In each joint of a powered prosthesis, this shaft takes torque from a belt pulley and passes it to a chain. Ten a year, running in a closed, dry case.

Positions along the shaft, from its outer end:
- 0 to 7 mm: ball bearing, 8 mm bore.
- 11.5 mm: middle of a single-row chain to ISO 606 04C, pitch 6.35 mm, inner width 3.1 mm. It drives a 40-tooth wheel at 5:1. The chain's side plates leave 10.6 mm free around the axis.
- 17 to 29 mm: pulley with a hexagon bore, 7 mm across flats, countersunk to 8.7 mm on the chain's side.
- 29 to 34 mm: ball bearing, 6 mm bore.

A 3 mm hexagon rod, standing still, passes right through along the axis and must not touch. Peak torque is 6.6 Nm, and the chain then pulls 0.8 kN.

A ratio of 5:1 on 40 teeth leaves eight teeth here. The roots of these teeth are only 13 mm across, so teeth and shaft are one piece. It is turned from 16MnCr5, the teeth and hexagon are milled, and it is case-hardened for wear before the journals are ground.

The tooth gaps as drawn miss the ISO 606 form: their round seats span 97.5 degrees, where its formula, 120 - 90 / z, gives at least 108.75 on eight teeth. The chain so bears on flanks that let it climb more easily. In `cut_teeth`, the opening of 30 + 90 / teeth must become 30 + 45 / teeth, which gives 108.75 degrees.

The rod measures 3.5 mm over its corners, so the bore is 3.8 mm. Beside the teeth the shaft narrows to 9 mm with 0.5 mm fillets, which stay inside the 10.6 mm that the chain's plates leave.

The pulley's hexagon is the weakest section under torque. Taken as a 6.97 mm tube with a 3.8 mm bore, it sees about 110 MPa at 6.6 Nm. It runs out in a 0.5 mm radius at the 10 mm shoulder that the pulley sits against. The journals are 0.02 mm under the bearings' bores, for retaining compound.

The model, in CadQuery:

```python
"""First shaft. Z runs along it from the outer end, which lies at -4.5: add 4.5 to a height for the distance from that end."""

import math
import cadquery as cq


def polar(radius, angle, about=(0, 0)):
    return about[0] + radius * math.cos(math.radians(angle)), about[1] + radius * math.sin(math.radians(angle))


CHAIN_PITCH = 6.35
BELT_WIDTH = 15
TEETH = 8
MIDDLE_Z, BELT_Z = 7, 20.5  # the middle planes of this shaft's chain and of the belt
TOOTH_WIDTH, TOOTH_TIP, TOOTH_TAPER, TOOTH_SEAT = 2.8, 1.5, 0.4, 1.7
FIRST_BEARING = (6, 13, 5)
SECOND_BEARING = (8, 22, 7)
PLAY = 0.03
BOND = 0.02  # room for retaining compound
LEAD_IN = 0.3
FLOOR = 2.5
CLAMP_GAP = 0.2
CARRIER_INSIDE = 24.5
ROD_BORE = 3.8
NECK, NECK_FILLET, FLAT_FILLET = 9, 0.5, 0.5  # necks and fillets stay inside the 10.6 mm that the waisted plates leave free on an 8-tooth pinion
SHOULDER, NECK_LENGTH = NECK + 2 * NECK_FILLET, 2.6
PULLEY_HEX = 7


def tip_diameter(teeth):
    return CHAIN_PITCH / math.sin(math.pi / teeth) + 2 * TOOTH_TIP - 8 / teeth


def row_section(teeth, z):
    """One row of teeth as turned: it narrows toward the tips."""
    tip, half = tip_diameter(teeth), TOOTH_WIDTH / 2
    return [(tip - 4, z - half), (tip, z - half + TOOTH_TAPER), (tip, z + half - TOOTH_TAPER), (tip - 4, z + half)]


def tooth_gap(teeth, z0, z1):
    """A tooth gap: a round seat for the chain's bush, which spans 120 - 180 / teeth degrees, between bowed flanks."""
    pitch_radius, opening = CHAIN_PITCH / 2 / math.sin(math.pi / teeth), 30 + 90 / teeth
    root = polar(TOOTH_SEAT, 90 + opening, (pitch_radius, 0))
    bend = polar(CHAIN_PITCH, 90 + opening, root)
    middle, tip = [polar(CHAIN_PITCH, opening - 90 + turn, bend) for turn in (15, 30)]
    return (
        cq.Workplane("XY", origin=(0, 0, z0))
        .moveTo(*root)
        .threePointArc((pitch_radius - TOOTH_SEAT, 0), (root[0], -root[1]))
        .threePointArc((middle[0], -middle[1]), (tip[0], -tip[1]))
        .lineTo(pitch_radius + 4, 0)
        .lineTo(*tip)
        .threePointArc(middle, root)
        .close()
        .extrude(z1 - z0)
    )


def end(diameter, z, way):
    """A shaft's chamfered end; way is -1 at its lower end and 1 at its upper."""
    return [(diameter, z - way * LEAD_IN), (diameter - 2 * LEAD_IN, z)][::way]


PULLEY_SEAT = BELT_Z - BELT_WIDTH / 2 - 0.5
_low, _high, _outer, _d = FLOOR - SECOND_BEARING[2], CARRIER_INSIDE + FIRST_BEARING[2], SECOND_BEARING[0] - BOND, FIRST_BEARING[0] - BOND
# (diameter, height) points
FIRST_SHAFT = [(0, _low), *end(_outer, _low, -1), (_outer, FLOOR), (SHOULDER, FLOOR),
               (SHOULDER, MIDDLE_Z - TOOTH_WIDTH / 2), *row_section(TEETH, MIDDLE_Z), (SHOULDER, MIDDLE_Z + TOOTH_WIDTH / 2),
               (SHOULDER, PULLEY_SEAT), (7.9, PULLEY_SEAT), *end(7.9, CARRIER_INSIDE - CLAMP_GAP, 1), (_d, CARRIER_INSIDE - CLAMP_GAP), *end(_d, _high, 1), (0, _high)]
FIRST_NECKS = [MIDDLE_Z - TOOTH_WIDTH / 2 - NECK_LENGTH, MIDDLE_Z + TOOTH_WIDTH / 2]  # their lower ends

shaft = (
    cq.Workplane("XZ")
    .polyline([(d / 2, z) for d, z in FIRST_SHAFT])
    .close()
    .revolve(360, (0, 0), (0, 1))
)

# Necks on both sides of the teeth
groove = cq.Sketch().rect(NECK, NECK_LENGTH).vertices().fillet(NECK_FILLET)
for z0 in FIRST_NECKS:
    shaft = shaft.cut(
        cq.Workplane("XZ", origin=(NECK, 0, z0 + NECK_LENGTH / 2))
        .placeSketch(groove)
        .revolve(360, (-NECK, 0), (-NECK, 1))
    )

# Teeth
gap = tooth_gap(TEETH, MIDDLE_Z - 2, MIDDLE_Z + 2)
for k in range(TEETH):
    shaft = shaft.cut(gap.rotate((0, 0, 0), (0, 0, 1), 360 * k / TEETH))

# A hexagon for the pulley, which runs out in a radius at its shoulder
flats = (
    cq.Workplane("XY", origin=(0, 0, PULLEY_SEAT))
    .circle(30)
    .polygon(6, (PULLEY_HEX - PLAY) / math.cos(math.pi / 6))
    .extrude(CARRIER_INSIDE - PULLEY_SEAT)
    .faces("<Z")
    .edges("%LINE")
    .fillet(FLAT_FILLET)
)
shaft = shaft.cut(flats)

# Bore for the rod
result = shaft.faces(">Z").workplane(origin=(0, 0, _high)).hole(ROD_BORE)
```
